Needed: 300 a year of the block through which a hand-turned screw carries the table slide of a boring machine.

- Screw: vertical, with a plain neck 11.95 mm thick above a 19.05 mm shoulder. It turns in the block by hand several times a day, under the table's weight of about 300 N. A collar on the neck closes the top.
- Slide: a flat wall 15 mm in front of the screw's axis. Above the block a ledge, 28 mm wide, stands 3 mm out from that wall and presses down. Two 6.6 mm holes, 30 mm apart, pass through 5.5 mm of the wall, 12 mm below the ledge.
- Room: 48 mm wide, and 29 mm from the wall back to the column.
- Load: 2,233 N down from the ledge while a board is clamped, 1,933 N from the clamp and 300 N from the table's weight; the screw stands still then.
- Dusty air; oil reaches the screw.

The block takes the slide's push on its top front edge and hands it to the screw's shoulder below.

It is milled from continuous-cast iron bar, 46 mm wide and 27 mm deep, 2 mm under the room both ways. Iron suits an oiled steel shoulder at this pressure: 2,233 N on the 172 mm² ring is 13 MPa, and the screw turns only under the table's weight. The bore is reamed to 12 mm for the 11.95 mm neck.

The ledge bears on 28 × 3 mm, or 27 MPa. It presses 13.5 mm in front of the screw's axis, so 30 N·m tries to tip the block off the wall. Two M6 screws, 12 mm below the top edge, resist with about 1.3 kN each. Their threads are 13 mm deep, so an M6 × 16 screw grips over 10.5 mm and doesn't bottom. The block's 24 mm height puts these threads at its middle.

The part in CadQuery (millimetres):

```python
"""Thrust block, z up. The origin is the middle of its front face, which lies on the slide's wall; x runs back to the column."""

import cadquery as cq

BOTH = (-1, 1)
PITCH = {4: 0.7, 5: 0.8, 6: 1, 8: 1.25, 10: 1.5, 12: 1.75, 14: 2}
PLAY = 0.05
DRILL_POINT, TAP_LEAD = 0.3, 2  # diameters that a drill's point is long; pitches drilled under a tap
END_T = 15.88
COLUMN_T = 35
COLUMN_FACE = -END_T - COLUMN_T
WAY_PAD_T = 3
SLIDE_CHANNEL_DEPTH = 26
BLOCK_T, BLOCK_W, BLOCK_H, BLOCK_BOLT_Y, BLOCK_TAP = 27, 46, 24, 15, 13
LEDGE = 3
LIFT_D = 12
LIFT_OFFSET = 14
WAY_X = COLUMN_FACE - WAY_PAD_T
SLIDE_X = WAY_X - PLAY
LIFT_X = WAY_X - LIFT_OFFSET
THRUST_SEAT = SLIDE_CHANNEL_DEPTH + LEDGE
THRUST_OFFSET = LIFT_X - SLIDE_X + THRUST_SEAT


def core_d(d):
    return round(d - PITCH[d] + 0.01, 1)


def tap(d, depth):
    """Blind threads, with the drilled hole under them."""
    core = core_d(d)
    drilled = depth + TAP_LEAD * PITCH[d]
    return (
        cq.Workplane("XY")
        .polyline([
            (0, 0),
            (0, d / 2),
            (depth, d / 2),
            (depth, core / 2),
            (drilled, core / 2),
            (drilled + DRILL_POINT * core, 0),
        ])
        .close()
        .revolve(360, (0, 0, 0), (1, 0, 0))
    )


def screw_block(axis):
    return (
        cq.Workplane("XY")
        .box(BLOCK_T, BLOCK_W, BLOCK_H, centered=(False, True, True))
        .faces(">Z")
        .workplane(origin=(0, 0, 0))
        .moveTo(axis, 0)
        .hole(LIFT_D)
    )


body = screw_block(THRUST_OFFSET)
for s in BOTH:
    body = body.cut(tap(6, BLOCK_TAP).translate((0, s * BLOCK_BOLT_Y, 0)))

result = body
```
